This part insulates and places the contacts in a motor's power socket. Depths are from the socket's mouth.

- Metal shell: bore Ø45 to a shoulder at 17 mm, then Ø41 to 38 mm; a keyway 6.5 wide and 1.2 deep at the top.
- The plug needs Ø11 wells at radius 14, top, bottom and sides, and Ø5.5 wells on the diagonals at radii 6 and 16.5, all 17 mm deep. The outer one at lower right, seen from the front, is a 3.5 x 5.5 key.
- Four Ø4.5 power pins with Ø8 collars bear from behind at 21 mm. The top one, earth, bears at 19.5 mm. The live pins' crimped ends, Ø6.2, reach 32 mm.
- Two signal pins, Ø2.6 with collars of Ø3.8 x 2, in the upper outer wells, collar ends at 37.7 mm.
- A Ø34 carrier enters from behind, drawn in by one central M4 until its flange bears on the shell's end.
- 750 V, 32 A steady, 145 A peak, 100 °C.
- 2,000 yearly.

It must insulate 750 V, stay rigid at 100 °C and take the pull of a screw. Phenolic, pressed hot, does this without softening.

- A collar of Ø44.8 bears on the shell's shoulder, so the M4 pulls the insert against metal. A lug on it lies in the top keyway and stops it from turning.
- The front body is Ø43 and begins 0.5 mm behind the mouth, which protects its face.
- Between wells and power pins stands a 4 mm floor. At the earth pin it is 2.5 mm, which sets that pin 1.5 mm forward to make first.
- The tail is Ø40.8 outside and Ø37 inside. It shrouds the crimped ends from the shell and takes the carrier.
- A moulded-in brass M4 nut sits in a central Ø10 boss, as threads in phenolic would crumble.
- Unused wells stay blind. Walls have 0.6° of draft from the parting line at the shoulder.

The part in CadQuery (millimetres):

```python
"""Contact insert. Its collar bears on the shell's shoulder, and the pins' collars on its back.

Z runs inward from the socket's mouth and Y is up, so X points left as seen from the front.
"""

import math

import cadquery as cq

SHELL_L = 22
SHELL_BORE = 45
SHELL_MOUTH_L = 17
SHELL_SPIGOT_L = 16
KEYWAYS, KEYWAY_DEPTH, KEYWAY_CORNER = {90: 6.5, -8: 3.5, -50: 3.5, 188: 3.5, 230: 3.5}, 1.2, 1.5  # angle and width: the plug enters one way only
INSERT_D, INSERT_SETBACK = 43, 0.5
INSERT_TAIL_D, INSERT_HOLLOW_D, INSERT_COLLAR_L = 41, 37, 3  # its tail shrouds the crimp barrels: 8 mm to earth
INSERT_PLAY, INSERT_DRAFT = 0.2, 0.6
INSERT_BOSS_D, INSERT_BOSS_END, NUT_D, NUT_L = 10, 29.5, 5, 8  # round a moulded-in M4 nut
PIN_R = 14
PIN_WELL_D = 11
SIGNAL_R, SIGNAL_WELL_D = (6, 16.5), 5.5
SIGNAL_SHANK_D, SIGNAL_COLLAR, SIGNAL_SLEEVE_D = 2.6, (3.8, 2), 7
PIN_D = 4.5
PIN_SEAT, EARTH_LEAD = 21, 1.5  # the earth pin stands further forward: it makes first and breaks last


def polar(r, angle):
    return r * math.cos(math.radians(angle)), r * math.sin(math.radians(angle))


def ring_of(r, count, first=0):
    return [polar(r, first + 360 / count * k) for k in range(count)]


POWER_PINS = ring_of(PIN_R, 4)
SIGNAL_WELLS = [*ring_of(SIGNAL_R[0], 4, 45), *ring_of(SIGNAL_R[1], 4, 45)]
SIGNAL_PINS = SIGNAL_WELLS[4:6]  # the other wells are blind


def level(z):
    return cq.Workplane("XY", origin=(0, 0, z))


def rounded(width, height, corner):
    return cq.Sketch().rect(width, height).vertices().fillet(corner)


def hollow_outline(z, inset=0, corner=0.5):
    """The hollow's outline at a level, drawn in by inset: the wall, the signal pins' sleeves and the rounds between."""
    wall_r, sleeve_r = INSERT_HOLLOW_D / 2 - inset, SIGNAL_SLEEVE_D / 2 + inset
    # The rounds' centres, from the middle and from the sleeve
    a, b, d = INSERT_HOLLOW_D / 2 - corner, SIGNAL_SLEEVE_D / 2 + corner, SIGNAL_R[1]
    spread = math.degrees(math.acos((a**2 + d**2 - b**2) / (2 * a * d)))
    points = []
    for x, y in SIGNAL_PINS:
        angle = math.degrees(math.atan2(y, x))
        for side in (-1, 1):
            cx, cy = polar(a, angle + side * spread)
            on_wall = polar(wall_r, angle + side * spread)
            on_sleeve = (x + (cx - x) * sleeve_r / b, y + (cy - y) * sleeve_r / b)
            points += [on_wall, on_sleeve] if side < 0 else [on_sleeve, on_wall]
    outline = level(z).moveTo(*points[-1]).threePointArc(polar(wall_r, 270), points[0])
    for point in points[1:]:
        outline = outline.tangentArcPoint(point, relative=False)
    return outline.close().val()


SHELL_END = SHELL_L + SHELL_SPIGOT_L
INSERT_END, EARTH_SEAT = SHELL_END - 0.3, PIN_SEAT - EARTH_LEAD
KEY_WELL, MASTER_KEYWAY = 6, 90  # the well that is an oblong coding key; the keyway that takes the insert's lug

shoulder, (collar, collar_l) = SHELL_MOUTH_L, SIGNAL_COLLAR

body = level(shoulder).circle(INSERT_D / 2).extrude(INSERT_SETBACK - shoulder, taper=INSERT_DRAFT)

# The collar and its lug
lug = rounded(6 - INSERT_PLAY, KEYWAYS[MASTER_KEYWAY] - INSERT_PLAY, KEYWAY_CORNER).moved(
    cq.Location(
        cq.Vector(*polar(SHELL_BORE / 2 + KEYWAY_DEPTH - 3, MASTER_KEYWAY), 0), cq.Vector(0, 0, 1), MASTER_KEYWAY
    )
)
body = (
    body.union(level(shoulder).circle((SHELL_BORE - INSERT_PLAY) / 2).extrude(-INSERT_COLLAR_L, taper=INSERT_DRAFT))
    .union(level(shoulder).placeSketch(lug).extrude(-INSERT_COLLAR_L, taper=INSERT_DRAFT))
    .union(
        level(shoulder).circle((INSERT_TAIL_D - INSERT_PLAY) / 2).extrude(INSERT_END - shoulder, taper=INSERT_DRAFT)
    )
)

# The wells
well_l = shoulder - INSERT_SETBACK
round_wells = [at for k, at in enumerate(SIGNAL_WELLS) if k != KEY_WELL]
body = (
    body.cut(level(INSERT_SETBACK).pushPoints(POWER_PINS).circle(PIN_WELL_D / 2).extrude(well_l, taper=INSERT_DRAFT))
    .cut(level(INSERT_SETBACK).pushPoints(round_wells).circle(SIGNAL_WELL_D / 2).extrude(well_l, taper=INSERT_DRAFT))
    .cut(
        level(INSERT_SETBACK)
        .pushPoints([SIGNAL_WELLS[KEY_WELL]])
        .placeSketch(rounded(3.5, SIGNAL_WELL_D, 1))
        .extrude(well_l, taper=INSERT_DRAFT)
    )
)

# Behind the floor: the hollow for the carrier, a sleeve for each signal pin, and the nut's boss
hollow_inset = (INSERT_END - EARTH_SEAT) * math.tan(math.radians(INSERT_DRAFT))
hollow = cq.Solid.makeLoft([hollow_outline(EARTH_SEAT, hollow_inset), hollow_outline(INSERT_END)], True)
body = body.cut(cq.Workplane(obj=hollow))

earth_slot = level(EARTH_SEAT).center(0, PIN_R + 5).slot2D(10 + PIN_WELL_D - 1, PIN_WELL_D - 1, 90).extrude(EARTH_LEAD)
body = (
    body.union(level(EARTH_SEAT).circle(INSERT_HOLLOW_D / 2).extrude(EARTH_LEAD).cut(earth_slot))
    .union(level(PIN_SEAT).circle(INSERT_BOSS_D / 2).extrude(INSERT_BOSS_END - PIN_SEAT, taper=INSERT_DRAFT))
    .cut(level(INSERT_BOSS_END).circle(NUT_D / 2).extrude(-NUT_L))
)

for places, d in ((POWER_PINS, PIN_D), (SIGNAL_PINS, SIGNAL_SHANK_D)):
    body = body.cut(
        level(shoulder)
        .pushPoints(places)
        .circle((d + INSERT_PLAY) / 2)
        .extrude(INSERT_END - shoulder, taper=-INSERT_DRAFT)
    )
body = body.cut(level(INSERT_END).pushPoints(SIGNAL_PINS).circle(collar / 2 + INSERT_PLAY).extrude(-collar_l))

result = body
```
